This piece roofs a slope mower's rotor and carries its drive. Datum: top face, machine's middle; y rearward, mm.

- Rotor: 1000 cut about (0, −10), edge 112 below the datum. Its housing is Ø76, with four M8 on a 106 circle.
- The body's side plates stand at x ±516; the deck moves between them.
- Curved rims close both ends, outside radius 793, each centred 225 beyond the middle on the far side.
- Ribs, 30 × 50, are welded underneath and carry about 100 kg.
- Lift lugs: tabs 12 × 6 at (±424, −244 ± 27) and (±424, 210 ± 27).
- Engine pedestal: M8 at x ±168, y 130, 240, 300.
- Generator: M8 on an 80 × 158 rectangle about (−287.5, 95.3), turned 20°.
- Belt tensioner: M10 at (104, 245), 8 mm peg 20 behind.
- Belt cover: M6 at (±100, −148).
- Tooling money is short; 300 a year.

With little money for tools, a pressed bowl is out. One 2 mm S235 sheet is laser cut and both sides are folded down. The ribs carry most of the load, so the sheet has to close the chamber and pass the forces of the bolts to the ribs close by.

The width is 1026 mm. That leaves 3 mm to each side plate and, inside the walls, 11 mm to the blade tips. The walls are 117 mm deep and so end 5 mm below the cutting edge, to catch stones thrown level to the side.

The walls run straight for 766 mm. Beyond them the roof continues as an arc at each end, to meet the rims, and is 1136 mm long in all.

Slots for the lugs' tabs are 0.3 mm larger than the tabs, so the lugs locate themselves for welding. Pedestal and generator holes are 10.5 mm, to centre the collars of weld nuts. Their bolts can then be turned from above without anyone reaching under the deck.

The model, in CadQuery:

```python
"""Deck."""

from math import sqrt
import cadquery as cq

SIDES = (1, -1)  # left, right
CLEAR = {3: 3.4, 4: 4.5, 5: 5.5, 6: 6.6, 8: 9, 10: 11, 12: 13, 16: 16.5}  # holes for screws
WELD_NUT_HOLE = 10.5
CLINCH = {5: (6.4, 8.7, 2), 6: (8.7, 11, 4)}  # shank, body, height
PIVOT_Y = (-444, 10)
ARM = 200
CRANK_T = 8
LIFT_X = 478
TIE = 30
LINK_GAP = 0.5
LINK_FLANGE = (20, 2)
CRANK_X = LIFT_X - TIE / 2 - LINK_GAP - LINK_FLANGE[1] - CRANK_T / 2
LUG_X = CRANK_X - CRANK_T / 2 - LINK_GAP - LINK_FLANGE[1]
DECK_X = 513
DECK_T = 2
DECK_DEEP = 117
DECK_END = 575
DECK_RIB_Y = [y + ARM for y in PIVOT_Y]
STRIP_R = 800
STRIP_T = 3
SKIRT_T = 4
RIM_R = STRIP_R - STRIP_T - SKIRT_T
ARC_Y = STRIP_R - DECK_END
LUG_T = 6
LUG_W = 60
LUG_TAB = 12
LUG_TAB_X = 26
ENGINE_Y = 200
SPINDLE_Y = -10  # ahead of the deck's middle, which leaves the tensioner room to swing in between the pulleys
PEDESTAL_X = 150
PEDESTAL_Y = (55, 345)
PEDESTAL_BOLTS = [(side * (PEDESTAL_X + 18), y) for side in SIDES for y in (130, 240, 300)]
COVER_Y = (SPINDLE_Y - 125, PEDESTAL_Y[0] + 7)
COVER_SCREWS = [(side * 100, COVER_Y[0] - 13) for side in SIDES]
GENERATOR_SPAN = 306
GENERATOR_TURN = 20
GENERATOR_STAND = (130, 62)
GENERATOR_PLAN = cq.Location((0, ENGINE_Y, 0), (0, 0, 1), GENERATOR_TURN) * cq.Location((-GENERATOR_SPAN, 0, 0))
GENERATOR_SLOTS = [(i * 40, j * (GENERATOR_STAND[1] + 17)) for i in SIDES for j in SIDES]
GENERATOR_FEET = [(GENERATOR_PLAN * cq.Location((x, y, 0))).toTuple()[0][:2] for x, y in GENERATOR_SLOTS]
TENSIONER_AT = (104, 245)
TENSIONER_PEG = (0, 20)
HOUSING_D = 76
HOUSING_PCD = 106

flat = DECK_X - 2 * DECK_T
corner = sqrt(RIM_R**2 - flat**2) - ARC_Y


def block(inset):
    """The folded deck's outside, or its inside when inset by the sheet's thickness."""
    return (
        cq.Workplane("XY", origin=(0, 0, -DECK_DEEP))
        .box(2 * (DECK_X - inset), 2 * corner, DECK_DEEP - inset, centered=(True, True, False))
        .edges("|Y and >Z")
        .fillet(2 * DECK_T - inset)
    )


ends = cq.Workplane("XY")
for side in SIDES:
    ends = (
        ends.moveTo(-flat, side * corner)
        .threePointArc((0, side * (RIM_R - ARC_Y)), (flat, side * corner))
        .close()
    )
ends = ends.extrude(-DECK_T)

lug_slots = [
    (side * (LUG_X - LUG_TAB_X), y + end * (LUG_W - LUG_T) / 2)
    for side in SIDES
    for y in DECK_RIB_Y
    for end in SIDES
]
holes = (
    cq.Workplane("XY")
    .pushPoints(PEDESTAL_BOLTS + GENERATOR_FEET)
    .circle(WELD_NUT_HOLE / 2)
    .pushPoints(COVER_SCREWS)
    .circle(CLINCH[6][0] / 2)
    .pushPoints([TENSIONER_AT])
    .circle(CLEAR[10] / 2)
    .pushPoints([(TENSIONER_AT[0] + TENSIONER_PEG[0], TENSIONER_AT[1] + TENSIONER_PEG[1])])
    .circle(4.2)
    .pushPoints(lug_slots)
    .rect(LUG_TAB + 0.3, LUG_T + 0.3)  # slots for the tabs of the lugs
    .center(0, SPINDLE_Y)
    .circle(HOUSING_D / 2 + 0.2)
    .polarArray(HOUSING_PCD / 2, 45, 360, 4)
    .circle(CLEAR[8] / 2)
    .extrude(-DECK_T)
)

result = block(0).cut(block(DECK_T)).union(ends).cut(holes)
```
